An impeller with open vanes leaks air over their tips, and I'd like ours closed with a front ring. The impeller is moulded acetal with seven vanes, whose flat tips lie in one plane; call that z = 0, with the vanes on the plus side. At the tips the vanes start at about radius 12 and end at about 25.5.

The ring becomes a permanent part of the impeller and spins with it at 11,000 rpm on a motor shaft, so it has to sit concentric without a fixture. Air enters through its middle; the housing's inlet there is 26 across. The housing's front wall is at z = -2.6, and its side wall comes as close as radius 27.5. Fine dust gets through the filter. We build 30,000 fans a year.

The ring is acetal like the impeller, because the two are welded at the vane tips and that works best between equal plastics. An ultrasonic weld in acetal needs a ridge where the melt can start, and a flat ring on flat tips has none. So I've asked the impeller's designer for a ridge along each vane tip, 0.5 high and 0.6 wide at its foot. It runs from radius 13.5 to 25, so that all of it lies under the ring and melts. Until then it holds the ring 0.5 off the tips, and a lip only 0.6 high would barely reach the vanes. The lip described below is therefore 1.1 high.

It is a flat disc 1.4 thick with a 26 hole that matches the inlet. That leaves 1.2 to the housing's front wall. To centre itself it has a low lip round the rim, 1.1 high, whose inside is at radius 25.55: about 0.05 outside the vane ends. Once welded, the lip covers 1.1 of the vanes' height of 8, but the 6.9 left open round the rim still give the air about twice the area of the inlet. The lip's outside is at 26.7, which keeps 0.8 from the housing's side wall.

The lip has to fit that closely. The ring weighs 3.7 g, and with 0.2 of play it could be welded on 0.2 off centre: 3.7 x 0.2 = 0.74 g mm, which pulls at the shaft with 1.0 N at 11,000 rpm. With 0.05 it's 0.19 g mm and 0.25 N. The mould's core inside the lip starts 0.1 larger in radius, and is turned down to suit the first moulded impellers.

Speed is no problem for the material. The rim moves at 31 m/s, and density times speed squared gives 1,410 x 31² = 1.4 MPa.

It is injection moulded, parted at the inner face, and fed at the rim.

CAD program (CadQuery, mm):

```python
"""Shroud."""

import cadquery as cq

EYE_D = 26
IMPELLER_D = 52

VANE_ZS = (4.6, 12.6)


def make_shroud():
    """A lip round its rim centres it on the vanes, whose tips lie at z = 4.6 here, not at 0.

    It reaches the vanes even while the unmelted weld ridges hold the ring 0.5 off their tips."""
    r, z = IMPELLER_D / 2, VANE_ZS[0]
    return (
        cq.Workplane("XZ")
        .polyline([(EYE_D / 2, z - 1.4), (r + 0.7, z - 1.4), (r + 0.7, z + 1.1), (r - 0.4, z + 1.1), (r - 0.45, z), (EYE_D / 2, z)])
        .close()
        .revolve(360, (0, 0, 0), (0, 1, 0))
    )


result = make_shroud()
```
